- Holds the upper bearing of a rotary table's spindle in an aluminium housing. Heights are from the housing's top seat, up positive.
- Bearing: 30 × 47 × 9 mm, from 0.4 to 9.4 mm, with a 0.5 mm shim ring (42 × 46.5 mm) on top of its outer ring.
- Housing: 50 H6 bore, 2.8 mm deep below the seat; four M4 threads, 7.5 mm deep, on a 57 mm circle; seat 65.4 mm across.
- A table 63 mm in diameter turns above, underside at 14.9 mm. Its 34 mm neck reaches down through the middle to 9.9 mm.
- Loads: bearing preload pushes upward with up to about 700 N at 5 °C; side load 330 N.
- The bearing must stay tight in its seat when the unit is warm, up to about 50 °C.
- 1,500 a year.

Bearing seat and locating spigot must share one axis, so both are turned in one chucking, from 6061-T6 tube. Aluminium grows with the housing but away from the steel bearing, so the seat is bored to 46.97 ± 0.005 mm. A P5 bearing can be 0.007 mm under size, so the grip is at least 0.018 mm cold. Warming to 50 °C takes about 0.016 mm of it and leaves 0.002 mm. That is little, so the loosest fits have to be tested warm. A seat of 46.98 ± 0.008 mm would grip by as little as 0.005 mm cold, and the bearing would be 0.011 mm loose at 50 °C. The tight seat squeezes the bearing's outer ring, so the bearing has to be a C4, with extra play inside.

The spigot is 49.98 mm and 2.4 mm long, 0.4 mm short of the bore's floor, so the flange seats first. A lip 4.5 mm thick with a 42 mm bore takes the upward push through the shim and clears the table's neck by 4 mm all round.

Four M4 screws share 700 N, or 175 N each. Their heads are 4 mm high and stand in notches 4.2 mm deep, so nothing rises above the ring's top at 14.4 mm, which is 0.5 mm under the table. The notches are 8 mm wide and open to the rim, so a cutter can enter from the side.

The part in build123d (millimetres):

```python
"""Retainer, spigot down. z = 0 is the spigot's lower end, 2.4 mm below the housing's top seat.

The heights in the constants count from 42.6 mm below that seat.
"""

from build123d import *

EDGE = 0.3
LEAD_IN = 0.5
SLIP = 0.02
MAIN = (30, 47, 9)
SHIM_T = 0.5
LIP_BORE = 42
MAIN_Z = 43
MAIN_TOP = MAIN_Z + MAIN[2]
RING_D, RING_TOP, RING_CIRCLE, RING_SCREWS, RING_ANGLE = 65, 57, 57, 4, 45
RING_NOTCH_W, RING_NOTCH_DEPTH, M4_CLEAR = 8, 4.2, 4.5
RING_Z = 40.2
SPOT_FACE_Z = 42.6
SPIGOT_BORE = 50
MAIN_SEAT = MAIN[1] - 0.03  # bored to +-0.005, so that it still grips the bearing at 50 C


def rebased(corners, origin):
    return [(d, z - origin, edge) for d, z, edge in corners]


LIP_Z = MAIN_TOP + SHIM_T
RING = rebased([
    (MAIN_SEAT, RING_Z, LEAD_IN), (SPIGOT_BORE - SLIP, RING_Z, EDGE), (SPIGOT_BORE - SLIP, SPOT_FACE_Z, 0), (RING_D, SPOT_FACE_Z, EDGE),
    (RING_D, RING_TOP, EDGE), (LIP_BORE, RING_TOP, EDGE), (LIP_BORE, LIP_Z, EDGE), (MAIN_SEAT, LIP_Z, 0),
], RING_Z)


def section(corners):
    with BuildSketch(Plane.XZ) as half:
        Polygon(*[(d / 2, z) for d, z, _ in corners], align=None)
        for d, z, edge in corners:
            if edge:
                chamfer(half.vertices().sort_by_distance((d / 2, z, 0))[0], edge)
    return half.sketch


with BuildPart() as ring:
    revolve(section(RING), Axis.Z)
    with BuildSketch(Plane.XY.offset(RING_TOP - RING_Z)):
        with PolarLocations(RING_CIRCLE / 2 + RING_NOTCH_W / 2, RING_SCREWS, RING_ANGLE):
            SlotCenterToCenter(RING_NOTCH_W, RING_NOTCH_W)
    extrude(amount=-RING_NOTCH_DEPTH, mode=Mode.SUBTRACT)
    with PolarLocations(RING_CIRCLE / 2, RING_SCREWS, RING_ANGLE):
        Hole(M4_CLEAR / 2)

result = ring.part
```
